For shipping, a furnace's control cable hangs coiled on the outer side of its column, with its plug parked above the coil, and 60 hangers a year must carry both. The column is a steel sleeve of Ø108 mm that ends in mid-air; from its lower end, the coil's bundle, Ø73 mm and about 60 N, rests 195 mm down with its middle 54 mm out from the sleeve's surface, and the parking housing is centred 58 mm down and 7 mm to the left. The housing has a flange of 113 x 43 mm with M4 screws on 103 x 32 mm, the plug's cable gland reaches 67 mm from its centre along the long side, and behind the hanger a Ø78 mm ram end moves on the sleeve's axis.

Hook and plug holder are one piece of 6 mm S235, laser-cut flat and bent twice. It is welded to the sleeve, which it overlaps by 25 mm, and hangs down from there.

- **Hook:** a 25 mm wide strip turns outward and up again. It leaves 97 mm for the 73 mm bundle, and its tip stands 28 mm high so that the coil can't slide off. The coil bends the strip with 60 x 51 / (25 x 6² / 6) = 20 MPa.
- **Pad:** 119 x 49 mm, it backs the housing's flange with 3 mm to spare all round. The 6 mm plate takes the M4 threads directly, so no nuts are needed behind it, where the ram moves.
- **Slant:** the pad is turned 45°. Upright, the gland would reach 58 + 67 = 125 mm below the sleeve, but the coil's top is at 195 - 73 = 122. Slanted, it ends above the coil and the cable leads down toward it.

The model, in build123d:

```python
"""Cable hanger.

The origin lies on the sleeve's surface, 195 mm below its lower end, where the coil rests; -X points outward.
HANGER_TOP, HANGER_Z and PARK_Z are heights over the floor, and the sleeve ends at 850.
"""

from build123d import *

HANGER_W, HANGER_T, HANGER_TOP, HANGER_Z, HANGER_OUT, HANGER_TIP = 25, 6, 875, 655, 106, 28
PARK_Z, PARK_SIDE, PARK_A, PARK_PAD, HANGER_ROOT_W = 792, -7, 45, (119, 49), 50
SOCKET_SCREW_D = 4
SOCKET_HOLES = (103, 32)
UP = (Align.CENTER, Align.CENTER, Align.MIN)


def at(z, azimuth=0, r=0, side=0):
    """A place round the part's Z axis, with x pointing outward."""
    return Rot(0, 0, azimuth) * Pos(r, side, z)


def outward(z, azimuth, r, side=0):
    """The same, with z pointing outward and x down."""
    return at(z, azimuth, r, side) * Rot(0, 90, 0)


def folded(points, thickness):
    """The section of a bent sheet along its middle line; the inside radius is one thickness and a half."""
    with BuildSketch() as outline:
        with BuildLine():
            FilletPolyline(*points, radius=2 * thickness)
        trace(line_width=thickness)
    return outline.sketch


middle = HANGER_T / 2
with BuildPart() as hanger:
    extrude(Plane.XZ * folded([(-middle, HANGER_TOP - HANGER_Z), (-middle, -middle), (-HANGER_OUT, -middle), (-HANGER_OUT, HANGER_TIP)], HANGER_T), HANGER_W / 2, both=True)
    with Locations((-middle, 0, PARK_Z - HANGER_Z)):
        Box(HANGER_T, HANGER_ROOT_W, HANGER_TOP - PARK_Z, align=UP)
    with Locations(outward(PARK_Z - HANGER_Z, 180, 0, PARK_SIDE) * Rot(0, 0, PARK_A)):
        Box(*PARK_PAD, HANGER_T, align=UP)
        with GridLocations(*SOCKET_HOLES, 2, 2):
            Hole(SOCKET_SCREW_D / 2, 2 * HANGER_T)  # tapped for the plug's parking socket

result = hanger.part
```
